Bicycles carry lamps on an upright flat iron, 20 x 3 to 20 x 4 mm, and this piece must embrace that iron against a bracket's side plate so that a hand-turned screw can pinch it. The datum is the screw's axis, which meets the iron's centreline: the side plate is 1 mm steel with two upright slots, 1.8 mm wide and 12 mm between end centres, at the same height and 11.05 mm to each side; the screw runs in a tapped steel boss with a 6.5 mm spigot and an 8 mm shoulder, to be carried on the outer face. The screw pushes with up to 500 N, the road adds rain and mud, and 50,000 are made a year.

The screw tries to bend the face outward, and that sets the sheet. I take 1.5 mm S355 steel, blanked and pressed to a channel, welded to the side plate and enamelled.

Inside it is 20.6 mm wide and 4.6 mm deep, so the thicker iron slides in with 0.6 mm of play each way. It is 30 mm long to steady the lamp on the iron.

Treat the face as a beam 22.1 mm between wall centres, with the load spread by the 8 mm shoulder: 500 x (22.1 / 4 - 8 / 8) = 2260 N mm. Across the 6.7 mm hole 19.3 mm of metal is left, so the stress is 2260 / (19.3 x 1.5² / 6) = 310 MPa, under the steel's 355. Sheet of 1.2 mm would see nearly 490. Raised shoulders beside the screw stiffen the face along the iron, but not across it, where the screw bends it.

Each wall ends in a 12 mm tenon that enters its slot, which places the pocket for welding.

CAD program (FreeCAD, mm):

```python
"""Pocket. Lies on z = 0, with the lamp iron's way along y."""

import math

import FreeCAD as App
import Part
from FreeCAD import Vector

GAP = 0.2  # on the diameter, round the boss's spigot
S = 1
IRON_WIDTH, IRON_T, IRON_PLAY = 20, 4, 0.6  # the bicycle's flat lamp iron, 20 x 3 to 20 x 4
POCKET_T = 1.5
POCKET_HALF, POCKET_FACE = (IRON_WIDTH + IRON_PLAY) / 2 + POCKET_T, IRON_T + IRON_PLAY + POCKET_T
# the walls start well below -S and are trimmed there by the lobe
POCKET_RIB = [(POCKET_HALF, -10), (POCKET_HALF, POCKET_FACE + 1.5, 2.7), (7.8, POCKET_FACE + 1.5, 3), (5.2, POCKET_FACE, 1.5)]
POCKET = POCKET_RIB + [(-x, *rest) for x, *rest in reversed(POCKET_RIB)]
POCKET_TOP = 13
POCKET_END = -17
TENON_LENGTH = 12
CLAMP_PILOT_D = 6.5


def plate(corners):
    """Straights through (x, y), rounded where a corner has a radius."""
    points = [Vector(c[0], c[1], 0) for c in corners]
    bends = []
    for i, (x, y, *radius) in enumerate(corners):
        corner = points[i]
        if not radius:
            bends.append([corner])
            continue
        r = radius[0]
        back = (points[i - 1] - corner).normalize()
        ahead = (points[(i + 1) % len(points)] - corner).normalize()
        half = back.getAngle(ahead) / 2
        run = r / math.tan(half)
        middle = (back + ahead).normalize() * (r / math.sin(half) - r)
        bends.append([corner + back * run, corner + middle, corner + ahead * run])
    edges = []
    for i, bend in enumerate(bends):
        edges.append(Part.LineSegment(bends[i - 1][-1], bend[0]).toShape())
        if len(bend) == 3:
            edges.append(Part.Arc(*bend).toShape())
    return Part.Face(Part.Wire(edges))


edge = POCKET_HALF + 0.1
lobe = [(edge, POCKET_TOP), (edge, POCKET_END, 3.5), (5, POCKET_END, 3), (2.5, POCKET_END + 4, 2)]
outline = plate(lobe + [(-x, *rest) for x, *rest in reversed(lobe)])
outline = outline.extrude(Vector(0, 0, 10 + S))
outline = outline.cut(Part.makeCylinder((CLAMP_PILOT_D + GAP) / 2, 10 + S))
outline.translate(Vector(0, 0, -S))

section = plate(POCKET)
way = Vector(0, 0, 2 * POCKET_END)
pocket = section.extrude(way).cut(section.makeOffset2D(-POCKET_T).extrude(way))
pocket = pocket.rotated(Vector(0, 0, 0), Vector(1, 0, 0), 90).translated(Vector(0, POCKET_END, 0))
pocket = pocket.common(outline)
for y in (TENON_LENGTH / 2, -TENON_LENGTH / 2 - 20):  # leaves a tenon on each wall
    pocket = pocket.cut(Part.makeBox(3 * POCKET_HALF, 20, S, Vector(-1.5 * POCKET_HALF, y, -S)))

result = pocket.removeSplitter()
Part.show(result)
```
